This removable flange carries the electrical socket for a cryopump's temperature sensor and closes the port that the leads come through.

Measure up from the port's sealing face, which is 45 mm across. The port has a 19 mm bore, 3.5 mm deep. A 19 × 2 mm O-ring lies in a recess 24.4 mm across and 1.5 mm deep, which is open towards the bore. Four M4 threads, 7 mm deep, lie on a 35 mm circle. The pump's neck is 27 mm from the port's axis.

The bought socket has an M16 × 1 tail 8 mm long, a sealing shoulder 22 mm across and a body 25 mm across. Its two leads are soldered on first; screwing it in then twists the slack pair.

High vacuum inside, air outside, bakes at up to 70 °C. Leak-tight welders are scarce here: we have two. Plan for 400 a year.

A disc with a tube on it would normally be welded. Here it is turned in one piece from 304 bar. That makes more chips but saves a leak-tight weld.

The spigot is 18.8 mm across and 3 mm long. It centres the flange with 0.2 mm of play and closes the inner side of the O-ring's recess. The disc is 45 mm across and 7 mm thick, so M4 × 12 screws have 5 mm of thread in the port.

The tube is 22 mm outside and ends 32 mm above the sealing face. Its end gives the socket's seal a land 3 mm wide round the M16 thread. The threaded bore is 10 mm deep for the 8 mm tail. Below it, 25 mm of 15 mm bore gives the slack leads room to twist.

The 7 mm screw heads begin 14 mm from the axis, 1.5 mm outside the socket's body, so a key reaches them with the socket in place.

The model, in build123d:

```python
"""Sensor flange."""

from math import cos, radians, sin
from build123d import *

LEAD_IN = 1
WELD_GAP = 0.2
PITCH = {3: 0.5, 4: 0.7, 5: 0.8, 6: 1, 10: 1, 14: 1.5, 16: 1, 20: 1.5, 34: 1.5}
CLEAR = {3: 3.4, 4: 4.5, 5: 5.5, 6: 6.6}
SENSOR_D, SENSOR_T, SENSOR_TUBE, SENSOR_BORE, SENSOR_PCD = 45, 7, 22, 15, 35
SENSOR_H = 32
SENSOR_SPIGOT_D = 19
SENSOR_SPIGOT = 3
SOCKET_M = 16
SOCKET_TAIL = 8
UP = Vector(0, 0, 1)


def polar(r, angle, z=0):
    return Vector(r * cos(radians(angle)), r * sin(radians(angle)), z)


def circle(pcd, count, start=0, z=0):
    return [polar(pcd / 2, start + 360 * k / count, z) for k in range(count)]


SENSOR_BOLTS = circle(SENSOR_PCD, 4, 22.5)


def disc(d, z0, z1, mode=Mode.ADD):
    with Locations((0, 0, (z0 + z1) / 2)):
        Cylinder(d / 2, abs(z1 - z0), mode=mode)


def bore(d, z0, z1):
    disc(d, z0, z1, Mode.SUBTRACT)


def through(places, d):
    with Locations(*places):
        Hole(d / 2)


def rims(p, *places):
    """The round edges about z at these (diameter, height)."""
    return [e for e in p.edges().filter_by(GeomType.CIRCLE) for d, z in places
            if abs(2 * e.radius - d) < 0.001 and (e.arc_center - UP * z).length < 0.001]


with BuildPart() as p:
    disc(SENSOR_SPIGOT_D - WELD_GAP, -SENSOR_SPIGOT, 0)
    disc(SENSOR_D, 0, SENSOR_T)
    disc(SENSOR_TUBE, SENSOR_T, SENSOR_H)
    bore(SENSOR_BORE, -SENSOR_SPIGOT, SENSOR_H)
    bore(SOCKET_M, SENSOR_H - SOCKET_TAIL - 2 * PITCH[SOCKET_M], SENSOR_H)
    chamfer(rims(p, (SENSOR_D, SENSOR_T)), LEAD_IN)
    through(SENSOR_BOLTS, CLEAR[4])

result = p.part
```
